- Job: the running surface for two lip seals on an underwater propeller shaft, renewed with the seals by hand.
- Datum: face of the front bearing's inner ring; sea side positive.
- Shaft: 9.98 up to 23.4, then 7.98. An O-ring of 1 cord sits in the shaft from 19.6 to 21 and must seal inside this part.
- Seals: for a 12 shaft, lips at 14 and 21. They are pushed on from the sea side.
- Housing: passage of 13 bore from 0.4 to 10.4; a retainer of 12.6 bore from 22.4 to 27.
- Propeller: pushes on the far end at 28, through a shim of 8 × 14.
- Load: clamped end to end with 1.6 kN, which must reach the bearing and not the shaft's step.
- 3,000 rpm, sea water with grit, 3 bar. 300 a year, plus spares.

Grit under a lip cuts soft metal, and this part must also resist salt, so it is 316 with a hard-chromed track. I turn it, grind it to 11.9 and let 0.05 of chrome a side bring it to 12. It is ground without lead, since a spiral mark would pump water past the lips.

New seals arrive from the sea side, so that end has a cone of about 20°, down to 10.2 over 2.4. The lips ride up it without turning over.

The bore is reamed to 10 for the shaft and its O-ring. Beyond the shaft's step it narrows to 8.1, which gives the propeller's shim an end face to push on. The reamed bore runs 0.4 past the step, so the clamp force never lands there. The smallest area is the chamfered face at the bearing, 23 mm², where 1.6 kN gives about 70 MPa.

CAD program (CadQuery, mm):

```python
"""Shaft sleeve. Its origin is the brief's datum, with +Z toward the sea; the heights below count from 82 under that datum, so take 82 off them."""

import math
import cadquery as cq

LEAD_IN = 0.3
NOSE_BEARING, NOSE_BEARING_Z = (10, 26, 8), 74  # bore, outside, width
SEAL_BORE = 12
TRACK_Z, CHROME = NOSE_BEARING_Z + NOSE_BEARING[2], 0.05
TRACK_D, TRACK_BORE, TRACK_END_BORE = SEAL_BORE - 2 * CHROME, 10, 8.1
TRACK_CONE_D, TRACK_CONE_L = 10.2, 2.4  # DIN 3760: the lips slide on over a cone of 20 degrees
TRACK_REAMED_Z, TRACK_DRILL = 105.8, (9.8, 106.5)  # the drill's diameter, and where it ends
HUB_Z = 110


def drill_point(d):
    """The length of a 140 degree drill's point."""
    return d / 2 / math.tan(math.radians(70))


drill_d, drill_z = TRACK_DRILL
track_section = [  # diameter, height
    (TRACK_BORE + 2 * LEAD_IN, TRACK_Z),
    (TRACK_D, TRACK_Z),
    (TRACK_D, HUB_Z - TRACK_CONE_L),
    (TRACK_CONE_D, HUB_Z),
    (TRACK_END_BORE, HUB_Z),
    (TRACK_END_BORE, drill_z + drill_point(drill_d - TRACK_END_BORE)),
    (drill_d, drill_z),
    (drill_d, TRACK_REAMED_Z),
    (TRACK_BORE, TRACK_REAMED_Z),
    (TRACK_BORE, TRACK_Z + 1),
]

sleeve = (
    cq.Workplane("XZ", origin=(0, 0, -TRACK_Z))
    .polyline([(d / 2, z) for d, z in track_section])
    .close()
    .revolve(360, (0, 0), (0, 1))
)

result = sleeve
```
